Two brackets hang the drive plate of a vertical ball screw from a mast. One design serves both, 140 mm to the left and right of the screw. Origin: screw axis (y 0) and floor (z 0).

- Mast: a milled seat, 23 mm wide, faces forward at y 168. M10 screws come through it from behind at z 245 and 300, and an 8 mm dowel at z 272.
- Drive plate: its top is at z 230, with M10 threads at y −45 and 45. It hangs below.
- Everything above z 320 belongs to the moving column and the rails.

The screw pushes down with up to 9 kN, half on each bracket. The drive plate must end up square to the mast's seat without shims. Dry cabinet interior. 1,000 a year.

Squareness comes from two faces only: the rear against the mast and the lower edge on the drive plate. I laser-cut the cheek from 20 mm S235 with stock on both, then mill them in one set-up. 20 mm enters the 23 mm seat freely. Two 9 mm cross holes hold the piece for this.

The load hangs 168 mm in front of the mast, so the arm is 50 mm high and grows to 85 mm at the root, ending at z 315 under the moving column. The weakest section is at the inner plate screw, where an 11 mm hole leaves 9 mm of width. There 4.5 kN × 45 mm = 203 N m on 3,750 mm³ gives 54 MPa.

The plate's screws pass down through the full height. The mast's two M10 find 20 mm of thread in the rear edge, and the dowel hole between them, 12 mm deep, sets the height.

The part in build123d (millimetres):

```python
"""Drive cheek, drawn finished: its rear and its lower edge are milled square to each other. A stock above 0 gives the laser-cut blank, with that much left on both.
x = 0 is the middle of the cheek's own thickness; y and z are the brief's."""

from build123d import *

PITCH = {3: 0.5, 4: 0.7, 5: 0.8, 6: 1.0, 8: 1.25, 10: 1.5, 12: 1.75}
CLEAR = {3: 3.4, 4: 4.5, 5: 5.5, 6: 6.6, 8: 9, 10: 11, 12: 13.5}
TIGHT = 0.02  # N7 bore for a dowel, off the bore; a dowel's free end has as much play
DOWN = (Align.CENTER, Align.CENTER, Align.MAX)
SIDES = (-1, 1)
COLUMN = 220
CARRIAGE_T = 20
GUIDE_H = 40
RAIL_SEAT = 2
CARRIAGE_Y = COLUMN / 2 + CARRIAGE_T
BLOCK_Y = CARRIAGE_Y - RAIL_SEAT
DRIVE_Z = 215
DRIVE_T = 15
DRIVE_TOP = DRIVE_Z + DRIVE_T
CHEEK_T, CHEEK_H, CHEEK_ROOT, CHEEK_REACH, CHEEK_SLOPE = 20, 50, 85, 70, 60
CHEEK_SCREW_Y, CHEEK_BOLT_Z, CHEEK_DOWEL_Z, CHEEK_DOWEL, CHEEK_HOLD_Y = 45, (245, 300), 272, 8, (0, 105)


def facing(way, *points):
    """Places at these points, with their +z along "+x", "-y" and so on."""
    turn = {"+x": (0, 90, 0), "-x": (0, -90, 0), "+y": (-90, 0, 0), "-y": (90, 0, 0), "+z": (0, 0, 0), "-z": (180, 0, 0)}[way]
    return [Pos(*point) * Rot(*turn) for point in points]


def outline(points, plane=Plane.XZ):
    """A closed sketch through the points; a third number chamfers that corner."""
    corners = []
    for k, (u, v, *cut) in enumerate(points):
        here = Vector(u, v)
        beside = [Vector(*points[(k + step) % len(points)][:2]) for step in SIDES]
        corners += [here + (other - here).normalized() * cut[0] for other in beside] if cut else [here]
    with BuildSketch(plane) as sketch:
        with BuildLine():
            Polyline(*corners, close=True)
        make_face()
    return sketch.sketch


def drilled(spots, d, depth):
    with Locations(*spots):
        Cylinder(d / 2, depth, align=DOWN, mode=Mode.SUBTRACT)


def tapped(spots, m, depth):
    """A blind thread, drilled two pitches deeper."""
    drilled(spots, m, depth)
    drilled(spots, round(m - PITCH[m], 1), depth + 2 * PITCH[m])


RAIL_FOOT = BLOCK_Y + GUIDE_H


def cheek_bolts(y):
    return facing("+y", *[(0, y, z) for z in CHEEK_BOLT_Z])


def cheek_screws(z):
    return [Pos(0, side * CHEEK_SCREW_Y, z) for side in SIDES]


def cheek_dowel(way, y):
    return facing(way, (0, y, CHEEK_DOWEL_Z))


def cheek_holding_holes():
    return facing("+x", *[(CHEEK_T / 2, y, DRIVE_TOP + CHEEK_H / 2) for y in CHEEK_HOLD_Y])


stock = 0.0

back, low, arm, root = RAIL_FOOT + stock, DRIVE_TOP - stock, DRIVE_TOP + CHEEK_H, DRIVE_TOP + CHEEK_ROOT
with BuildPart() as cheek:
    extrude(outline([(-CHEEK_REACH, low), (back, low), (back, root), (CHEEK_REACH + CHEEK_SLOPE, root), (CHEEK_REACH, arm), (-CHEEK_REACH, arm, 5)], Plane.YZ), CHEEK_T / 2, both=True)
    drilled(cheek_holding_holes(), CLEAR[8], CHEEK_T)
    if not stock:
        drilled(cheek_screws(arm), CLEAR[10], CHEEK_H)
        tapped(cheek_bolts(back), 10, 20)
        drilled(cheek_dowel("+y", back), CHEEK_DOWEL - TIGHT, 12)

result = cheek.part
```
